To keep a zoom microscope sharp at every magnification, its camera must be set to the right height once, and a hand-turned ring does this by propping the camera's adapter. Heights are from the top of a 49 mm flange on the lens tube. The tube has a neck 31 mm across up to 3.5 mm, then an M27 x 1 thread from 5.5 to 18 mm. The adapter above is 41 mm across and bored 25 mm; its underside stands at 21 mm and must move 2.5 mm either way. Camera and screen weigh about 1.1 kg, and a separate screw locks them afterwards. 3,000 rings a year.

One turn of the M27 x 1 thread moves the camera 1 mm, fine enough to set by eye. The grip is a band 42 mm across and 8 mm high, knurled, from 4.5 to 12.5 mm up. At the lowest setting it still clears the flange by 2 mm.

From there a slimmer sleeve, 31 mm across, rises to the adapter at 21 mm, so fingers reach the band below the 41 mm adapter. The sleeve's wall is 2 mm, plenty for 11 N. A recess in the underside, 31.4 mm across and 2 mm deep, lets the ring come down over the neck. Fully raised, 9 mm of thread is still engaged.

It is turned from 6061 bar and anodised black like any visible lens part.

CAD program (OpenSCAD, mm):

```openscad
// Lock ring, at its middle setting; the top of the lens tube's flange is at z = 44.

$fn = 96;

neck_d = 31;
tube_thread = 27;
nut_d = 42;
nut_low = 48.5;
nut_h = 8;
nut_recess = 2;
adapter_low = 65;

nut_chamfer = 1;
neck_chamfer = 0.2;

top = nut_low + nut_h;
step = nut_low + nut_recess;

// Half section, turned about Z
rotate_extrude()
    polygon([
        [(neck_d + 0.4) / 2, nut_low],
        [nut_d / 2 - nut_chamfer, nut_low],
        [nut_d / 2, nut_low + nut_chamfer],
        [nut_d / 2, top - nut_chamfer],
        [nut_d / 2 - nut_chamfer, top],
        [neck_d / 2, top],
        [neck_d / 2, adapter_low - neck_chamfer],
        [neck_d / 2 - neck_chamfer, adapter_low],
        [tube_thread / 2, adapter_low],
        [tube_thread / 2, step],
        [(neck_d + 0.4) / 2, step],
    ]);
```
